Air motors on this machine stick out where people step and drag hoses. Each gets a cage: a mounting plate at its nose, a ring beyond its tail, and four of these parts between them on a 57 mm circle.

Take the plate's outer face as zero. The motor, 35.4 mm across, ends at 164 mm, and its air fittings stand up to 20 mm beyond that. The ring must clear them. Plate and ring are 12 and 6 mm thick, and are held on by M5 × 20 countersunk screws from outside. Assume a stumble puts 300 N sideways on the ring. Spray and grit all day. Two cages a machine, so 320 a year.

The fittings end at 184 mm, so a length of 196 mm keeps the ring 12 mm clear of them. Plain 8 mm bar on the 57 mm circle leaves (57 − 8 − 35.4) / 2 = 6.8 mm to the motor.

Four rods share the stumble, each held at both ends: 75 N × 98 mm = 7,350 N mm. The weakest section is the tapped end, 8 mm outside and 5 mm inside, with 42.6 mm³. That makes about 170 MPa. 7075-T6 keeps a wide margin there, and anodising suits the spray.

At 320 a year the part should be nearly stock. The bar's skin stays as it is; the lathe only faces both ends and taps them M5, 16 mm deep. The screw through the ring enters 14 mm and the one through the plate 8 mm, so neither bottoms. Both ends are alike, and it cannot be fitted the wrong way round.

CAD program (CadQuery, mm):

```python
"""Guard rod."""

import math
import cadquery as cq

PITCH = {3: 0.5, 4: 0.7, 5: 0.8, 6: 1, 8: 1.25, 10: 1.5, 12: 1.75}
ROD_D = 8
ROD_L = 196
ROD_THREAD = 16


def tap(body, m, depth, face):
    """A blind thread, with the tap drill two pitches deeper."""
    pitch = PITCH[m]
    drill = math.ceil(10 * (m - pitch) - 0.01) / 10
    return (
        body.faces(face)
        .workplane(origin=(0, 0, 0))
        .cboreHole(drill, m, depth, depth + 2 * pitch)
    )


bar = cq.Workplane("XY").circle(ROD_D / 2).extrude(ROD_L)
bar = tap(bar, 5, ROD_THREAD, "<Z")
bar = tap(bar, 5, ROD_THREAD, ">Z")

result = bar
```
